This end piece closes the motor end of a linear slide, 2,000 a year, and carries its drive. Out from the body's end face, up from the mounting face and sideways from the middle: the body has M4 threads at 54.5 mm, 8.5 and 28.5 mm up, and dowels of 3 mm at 56.5 mm, 18.5 mm up; a bearing block, 6 to 46 mm up, reaches from 33.5 to 83 mm out, 33 mm to the motor's side and 30 mm to the other, with M4 threads in its front at 24 mm, 14 and 38 mm up. The belt, 15 mm wide, leaves it between 16 and 36 mm up and presses it toward the body with 290 and 410 N on its two sides. Two end stops with 6 mm spigots at 24 mm, 28 mm up, push back with 221 N each, and their ends reach 5 mm into the block and locate it; the dust band, 45 mm up, ends 32 mm out and is clamped there on a bar 93 x 6 x 2.5 mm. At the end of its travel the table's cap comes 21 mm out, just above the band.

One casting replaces a bracket, a cover and a band clamp, and at 2,000 a year A380 die casting pays for its die.

A 4 mm cross wall carries everything. The bearing block bolts to its back with its face 33.5 mm out, and the stops press into its front. An opening 21 mm wide lets the belt through. Taken as a strip held at its outer edge, the wall sees about 410 x 26/107 = 100 MPa. The block stiffens it, but I want this load-tested.

Behind the wall a thin shell covers the block to 85 mm out. It is left open at the rear and on the motor's side, so the block slides in and the motor's drive reaches it.

The clamping bar slides into a slot under the lip and rests on two ledges. Screws for bar and band go in from the top. The band's seat is milled, and one dowel sits in a reamed hole, the other in a slot.

The model, in CadQuery:

```python
"""Drive housing."""

import math
import cadquery as cq

HALF_W, LEDGE_Z = 63.5, 36
TOP_HALF_W, BAND_Z = 50, 45
EDGE_R = 3
MOUTH, LIP_Z = 38, 41  # half the opening under the band
END_SCREW_Y, END_SCREW_Z = 54.5, (8.5, 28.5)
DOWEL_D = 3
DOWEL_DEPTH = 7
DOWEL_Y = 56.5
DOWEL_Z = 18.5
DOWEL_SLOT_L = 4  # the dowel away from the motor's side locates in a reamed hole; the other only clocks, in a slot that points at it
PIN_Y = 24
PIN_Z = 28
PIN_SPIGOT_D = 6
TABLE_Z = 58
SLIP = 0.02
SHUT_OFF = 3  # lean of the faces on which the halves of a mould or die shut, and of the edges that these follow
TAB_HALF_W = 37
BAR_L, BAR_W, BAR_T, BAR_PLAY, BAR_THREAD = 93, 6, 2.5, 0.6, 4.5  # the stopper that the band's free end is pressed on
BAR_LEDGE_Y, BAR_LEDGE_H = 29, 7.5  # the ledges under it
BAR_X, BAR_SCREW_Y, BAND_SCREW_Y, BAR_BORE_D = 29.5, 44.5, 25, 5  # the row of holes on the drive housing
DRIVE_LEDGE_L = 33.5
DRIVE_HOUSING_L = 85
HOUSING_Z, LIP_L, CORNER_R, BOTTOM_R, END_BORE_D, END_BORE_DEPTH = (1, 50.5), 10, 5, 2, 8, 4
NOTCH_EDGE = -33  # y of the bearing block's face on the motor's side, where the shell is open
PARTING, DRAFT, CORE_DRAFT, SHELL_DRAFT, SLOT_DRAFT = 6, 0.75, 1.5, 1, 0.6  # the die parts this far from the ledges' end
WALL, END_WALL, CELL_FLOOR, CORE_R, CAST_FILLET, BOSS_D, CAST_STOCK = 2.1, 4, 7, 1.2, 0.6, 6, 0.3
SHELL_Y, SHELL_Z, BELT_WINDOW_Y, BELT_WINDOW_Z = 47.3, (4.6, 47), 10.5, 10  # room for the bearing block, and the belt's way to it
AXIS_Z = 26
BLOCK_SCREW_DZ = 12
PITCH = {2.5: 0.45, 3: 0.5, 4: 0.7, 6: 1}
CLEARANCE = {2.5: 2.9, 3: 3.4, 4: 4.5}
DRILL_POINT = 140
SIDES = (-1, 1)
DOWN = (0, 0, -1)
OUT = (1, 0, 0)
BACK = (-1, 0, 0)


def slope(degrees):
    return math.tan(math.radians(degrees))


def four(a, b):
    return [(i * a, j * b) for i in SIDES for j in SIDES]


END_SCREWS = [(s * END_SCREW_Y, z) for s in SIDES for z in END_SCREW_Z]
BAR_SLOT_X = BAR_X - BAR_W / 2 - BAR_PLAY
BAR_SLOT_Z = (BAND_Z - BAR_T, BAND_Z + BAR_PLAY)


def block(x, y, z):
    return cq.Workplane(origin=(x[0], y[0], z[0])).box(x[1] - x[0], y[1] - y[0], z[1] - z[0], centered=False)


def turned(profile, mouths, along):
    """Solids of revolution from (radius, depth) corners, sunk at the mouths."""
    shape = cq.Workplane("XZ").polyline(profile).close().revolve(360, (0, 0, 0), (0, 1, 0)).val()
    return cq.Workplane().newObject([shape.moved(cq.Plane(origin=mouth, normal=along).location) for mouth in mouths])


def drill_depth(d, thread):
    return thread + 3 * PITCH[d]


def tapped(d, thread, mouths, along):
    """Blind threads, drilled three pitches deeper."""
    r, depth = (d - PITCH[d]) / 2, drill_depth(d, thread)
    return turned([(0, 0), (d / 2, 0), (d / 2, thread), (r, thread), (r, depth), (0, depth + r / slope(DRILL_POINT / 2))], mouths, along)


def rounded_polygon(corners):
    """An outline from (u, v) or (u, v, radius) corners."""
    face = cq.Face.makeFromWires(cq.Wire.makePolygon([cq.Vector(c[0], c[1], 0) for c in corners], close=True))
    for radius in sorted({c[2] for c in corners if len(c) > 2}):
        places = [cq.Vector(c[0], c[1], 0) for c in corners if c[2:] == (radius,)]
        face = face.fillet2D(radius, [v for v in face.Vertices() if any((v.Center() - p).Length < 1e-6 for p in places)])
    return face.outerWire()


def drafted(corners, x, length, taper):
    """A rounded polygon in y and z, drawn from x along the x axis; it narrows by the taper."""
    near = rounded_polygon(corners)
    far = near.offset2D(-abs(length) * slope(taper), "intersection")[0].moved(cq.Location((0, 0, length)))
    solid = cq.Solid.makeLoft([near, far])
    return cq.Workplane(obj=solid.moved(cq.Plane.named("YZ", (x, 0, 0)).location))


def both_sides(far):
    return far + [(-y, *rest) for y, *rest in reversed(far)]


def growth(length):
    """How much larger a housing is at its parting line than at its joint face."""
    return (length - PARTING) * slope(DRAFT)


def housing_cores(length):
    """The rooms that open on the joint face: the bay, the mouth under the band and two cells in each ledge."""
    inner, low, cell = TOP_HALF_W - WALL, HOUSING_Z[0] + WALL, (TOP_HALF_W + CAST_STOCK, HALF_W - WALL)
    bay = drafted(both_sides([(inner, low, 2), (inner, BAND_Z - WALL + CAST_STOCK, CORE_R + 0.3)]), 0, length - END_WALL, CORE_DRAFT)
    cores = bay.faces(">X").edges().fillet(CAST_FILLET)
    cores = cores.union(drafted(both_sides([(MOUTH, LEDGE_Z), (MOUTH, HOUSING_Z[1] + 3)]), 0, length - LIP_L, CORE_DRAFT))
    rib = (BOSS_D - 1) / 2  # the rib that takes the dowel
    for bottom, top in ((low, DOWEL_Z - rib), (DOWEL_Z + rib, LEDGE_Z - WALL)):
        corners = [(cell[0], bottom, 2), (cell[1], bottom, 2), (cell[1], top, 2), (cell[0], top, 2)]
        room = drafted(corners, 0, length - CELL_FLOOR, CORE_DRAFT).faces(">X").edges().fillet(CAST_FILLET)
        cores = cores.union(room).union(room.mirror("XZ"))
    return cores


def housing_bores(length):
    """The screws' counterbores, cored from the outer end."""
    r, hole = END_BORE_D / 2, CLEARANCE[4] / 2
    profile = [(0, 0), (r + 0.2, 0), (r, END_BORE_DEPTH), (hole + 0.1, END_BORE_DEPTH), (hole, CELL_FLOOR), (0, CELL_FLOOR)]
    return turned(profile, [(length, y, z) for y, z in END_SCREWS], BACK)


def tower_section(length, bottom):
    g = growth(length)
    return both_sides([(TOP_HALF_W + g, bottom, BOTTOM_R), (TOP_HALF_W + g, HOUSING_Z[1] + g, EDGE_R)])


def housing_skin(length):
    """Ledges, walls and lip from the joint face to the ledges' rounded end."""
    g, parting, lip = growth(length), length - PARTING, length - LIP_L
    widest = both_sides([(HALF_W + g, HOUSING_Z[0] - g, BOTTOM_R), (HALF_W + g, LEDGE_Z + g, EDGE_R)])
    ledges = (
        block((parting, length), (-HALF_W - g, HALF_W + g), (HOUSING_Z[0] - g, LEDGE_Z + g))
        .edges("|Z and >X").fillet(CORNER_R)
        .faces(">Z").edges().filter(lambda e: e.Center().x > parting + 0.1).fillet(EDGE_R)
        .faces("<Z").edges().filter(lambda e: e.Center().x > parting + 0.1).fillet(BOTTOM_R)
        .intersect(drafted(widest, parting, PARTING + 1, DRAFT))
        .union(drafted(widest, parting, -parting, DRAFT))
    )

    seat, top = BAND_Z + CAST_STOCK, HOUSING_Z[1] + g + 0.01
    above = (
        cq.Workplane("XZ", origin=(0, HALF_W, 0))
        .polyline([(-1, seat), (lip, seat + lip * slope(DRAFT)), (lip, top), (parting, top), (parting, 60), (-1, 60)])
        .close()
        .extrude(2 * HALF_W)
        .edges(cq.selectors.NearestToPointSelector((lip, 0, top)))
        .fillet(EDGE_R)
    )
    tower = (
        drafted(tower_section(length, LEDGE_Z - 2 * EDGE_R), parting, -parting, DRAFT)
        .cut(above)
        .edges()
        .filter(lambda e: abs(e.Center().z - seat) < 0.5 and abs(e.Center().y) > MOUTH and e.Length() > LIP_L)
        .fillet(EDGE_R)
    )
    return ledges.union(tower)


def drive_rear_core():
    """The bearing block's room, the band stopper's slot and the belt's way through the wall."""
    wall = DRIVE_LEDGE_L
    room = [(-HALF_W, SHELL_Z[0]), (SHELL_Y, SHELL_Z[0], CORE_R), (SHELL_Y, SHELL_Z[1], CORE_R), (-HALF_W, SHELL_Z[1])]
    slot = both_sides([(BAR_L / 2 + BAR_PLAY, z) for z in BAR_SLOT_Z])
    window = both_sides([(BELT_WINDOW_Y, BELT_WINDOW_Z, 2), (BELT_WINDOW_Y, BAND_Z)])
    return (
        drafted(room, wall, DRIVE_HOUSING_L - wall, -SHELL_DRAFT)
        .faces("<X").edges().filter(lambda e: e.Center().y > 1 - HALF_W).fillet(CAST_FILLET)
        .union(drafted(slot, BAR_SLOT_X, wall + 2 * CAST_FILLET - BAR_SLOT_X, -SLOT_DRAFT))
        .union(drafted(window, wall, -END_WALL, 3))
    )


def drive_front_core():
    # opens the bay's roof into the stopper's slot
    roof = block((BAR_SLOT_X, DRIVE_LEDGE_L - END_WALL), (-MOUTH, MOUTH), (LIP_Z, BAR_SLOT_Z[0] + 1))
    # the ledges under the band stopper
    z = BAR_SLOT_Z[0] - BAR_LEDGE_H
    corners = [(BAR_LEDGE_Y, z, 2), (TOP_HALF_W, z), (TOP_HALF_W, BAND_Z), (BAR_LEDGE_Y, BAND_Z)]
    ledge = drafted(corners, BAR_SLOT_X, END_WALL, -SHUT_OFF)
    way = both_sides([(TAB_HALF_W + 0.4, z) for z in (LIP_Z, BAR_SLOT_Z[1])])  # the band's way under the lip
    return (
        housing_cores(DRIVE_LEDGE_L)
        .union(roof)
        .cut(ledge)
        .cut(ledge.mirror("XZ"))
        .union(drafted(way, BAR_SLOT_X, -(BAR_SLOT_X + LIP_L - DRIVE_LEDGE_L), -CORE_DRAFT))
    )


def drive_casting():
    length, parting = DRIVE_LEDGE_L, DRIVE_LEDGE_L - PARTING
    edge, run = NOTCH_EDGE + CAST_STOCK, DRIVE_HOUSING_L - length
    notch = (
        cq.Workplane()
        .polyline([(length, edge), (length + run, edge + run * slope(DRAFT)), (length + run, -HALF_W), (length, -HALF_W)])
        .close()
        .extrude(TABLE_Z)
    )
    shell = drafted(tower_section(length, HOUSING_Z[0]), parting, DRIVE_HOUSING_L - parting, DRAFT).cut(notch)
    return (
        housing_skin(length)
        .union(shell)
        .cut(drive_front_core())
        .cut(drive_rear_core())
        .cut(housing_bores(length))
    )


def finish_housing(housing, length, far):
    """The machining of the band's seat and the dowels' seats. far: the sign of y at the reamed hole."""
    seat = block((0, length - LIP_L), (-TOP_HALF_W, TOP_HALF_W), (BAND_Z, BAND_Z + 1))
    # A reamed hole at y, and at -y a slot that takes up the error in the dowels' distance.
    r = DOWEL_D / 2
    hole = turned([(0, 0), (r, 0), (r, DOWEL_DEPTH), (0, DOWEL_DEPTH + r / slope(DRILL_POINT / 2))], [(0, far * DOWEL_Y, DOWEL_Z)], OUT)
    slot = cq.Workplane("YZ", origin=(0, -far * DOWEL_Y, DOWEL_Z)).slot2D(DOWEL_SLOT_L, DOWEL_D + SLIP).extrude(DOWEL_DEPTH)
    return housing.cut(seat).cut(hole).cut(slot)


wall, top = DRIVE_LEDGE_L - END_WALL, HOUSING_Z[1] + 1

block_screws = (
    cq.Workplane("YZ", origin=(wall, 0, 0))
    .pushPoints([(y, AXIS_Z + dz) for y, dz in four(PIN_Y, BLOCK_SCREW_DZ)])
    .circle(CLEARANCE[4] / 2)
    .extrude(END_WALL)
)
pins = (
    cq.Workplane("YZ", origin=(wall, 0, 0))
    .pushPoints([(s * PIN_Y, PIN_Z) for s in SIDES])
    .circle(PIN_SPIGOT_D / 2)
    .extrude(END_WALL)
)
band_screws = (
    cq.Workplane(origin=(0, 0, BAND_Z))
    .pushPoints([(BAR_X, s * BAND_SCREW_Y) for s in SIDES])
    .circle(3 / 2)
    .extrude(top - BAND_Z)
)
bar_bores = (
    cq.Workplane(origin=(0, 0, BAND_Z))
    .pushPoints([(BAR_X, s * BAR_SCREW_Y) for s in SIDES])
    .circle(BAR_BORE_D / 2)
    .extrude(top - BAND_Z)
)

housing = (
    finish_housing(drive_casting(), DRIVE_LEDGE_L, 1)
    .cut(block_screws)
    .cut(pins)
    .cut(band_screws)
    .cut(bar_bores)
    .cut(tapped(2.5, BAR_THREAD, [(BAR_X, s * BAR_SCREW_Y, BAR_SLOT_Z[0]) for s in SIDES], DOWN))
)

result = housing
```
